Drinks and props stand on the upper of two tray plates held by a robot's hands. The client wants it see-through, so that the hands stay visible.

- Load: 2 kg, anywhere between the hands.
- Four metal spigots, 9 mm across, come up through it at x 0 and 100, y ±186 (datum midway between the rear two, x forward). A screw and a 12 mm washer on each hold it down, and the spigots are cut to suit its thickness.
- The screen's post, 30 x 70 mm, passes up through it, centred at x 10. The post may sway slightly and must not load the shelf.
- Halls and marquees, with swings of 20 K about the temperature of assembly.
- 150 a year.

Clear acrylic, laser-cut, comes off the machine with polished edges and needs no tool. But the laser leaves those edges in tension, and spilt spirits or an alcohol cleaner would craze and crack them. Each shelf must therefore be annealed after cutting, at 80 °C for at least two hours, and cooled slowly in the oven. The shelf is 150 x 430 mm with 4 mm corners.

It spans 372 mm between the spigots. With 20 N in the middle the moment is 1.9 N m. Beside the post's opening 119 mm of width is left, so at 5 mm thick the stress is under 4 MPa. The sag is about 5 mm, which is visible but harmless. A 4 mm sheet would sag twice as much.

The post's opening is 31 x 71 mm, 0.5 mm clear all round, so its sway isn't passed on. The spigot holes are 9.5 mm. Over 20 K acrylic moves about 0.35 mm more than an aluminium structure across the span, and the 0.25 mm of play round each spigot takes that.

The part in CadQuery (millimetres):

```python
"""Tray shelf. The origin lies 138 mm behind the point midway between the rear two spigots, level with the shelf's underside."""

from itertools import product as pairs
import cadquery as cq

HAND_Y = 186
TRAY_X = 190
TRAY = (150, 430, 6)
SLEEVE_X = (138, 238)
SHELF_T = 5
POST_X = 148
POST = (30, 70)


def both(value):
    return -value, value


SLEEVE_SPIGOT = 9
SLEEVES = list(pairs(SLEEVE_X, both(HAND_Y)))
POST_R = 4

shelf = (
    cq.Workplane("XY")
    .center(TRAY_X, 0)
    .rect(*TRAY[:2])
    .extrude(SHELF_T)
    .edges("|Z")
    .fillet(4)
)
post = (
    cq.Workplane("XY")
    .center(POST_X, 0)
    .rect(POST[0] + 1, POST[1] + 1)
    .extrude(SHELF_T)
    .edges("|Z")
    .fillet(POST_R)
)
spigots = (
    cq.Workplane("XY")
    .pushPoints(SLEEVES)
    .circle(SLEEVE_SPIGOT / 2 + .25)
    .extrude(SHELF_T)
)

result = shelf.cut(post).cut(spigots)
```
